Oil and diesel tanks on a mobile machine must be drained from below, through a standard M18 x 1.5 screw plug with a thread 12 mm long and a copper ring of 18 x 22 x 1.5 mm. The tank's bottom is 4 mm sheet steel with a 28.4 mm hole, whose centre lies 30 mm from the hull's side. Design the threaded seat for the plug: it has to be tight for good, let the last of the liquid out, and stand up to a spanner. 120 a year.

A 4 mm sheet holds fewer than three turns of this thread, so the seat needs its own depth. I turn it from S235 bright bar, which welds readily to the tank.

A 28 mm spigot drops into the hole with 0.4 mm of play and places the boss for welding. It is just 4 mm long, so it ends flush with the tank's floor and no rim holds back the dregs.

Outside, a 36 mm collar lies against the sheet and takes the weld round its edge. Its radius of 18 keeps it 12 mm clear of the hull. The collar is 12 mm high, and its flat face is wider than the 22 mm copper ring. The thread runs right through, 16 mm in all. With the ring under its head the plug reaches 10.5 mm in, so it never sticks up into the tank.

The model, in FreeCAD:

```python
"""Drain boss, drawn upside down: z points down. Its collar lies under the tank at z = 0, and its spigot ends flush with the tank's floor."""

import FreeCAD as App
import Part
from FreeCAD import Vector

TANK_T = 4
DRAIN_THREAD = 18
DRAIN_SPIGOT = 28
DRAIN_COLLAR = 36
DRAIN_H = 12


def turned(*profile):
    """Revolves corners (r, z) about Z."""
    points = [Vector(r, 0, z) for r, z in profile]
    section = Part.Face(Part.makePolygon(points + points[:1]))
    return section.revolve(Vector(0, 0, 0), Vector(0, 0, 1), 360)


r, spigot, collar = DRAIN_THREAD / 2, DRAIN_SPIGOT / 2, DRAIN_COLLAR / 2
boss = turned((r, -TANK_T), (spigot - 0.5, -TANK_T), (spigot, 0.5 - TANK_T), (spigot, 0), (collar, 0), (collar, DRAIN_H), (r, DRAIN_H))

result = boss
Part.show(result)
```
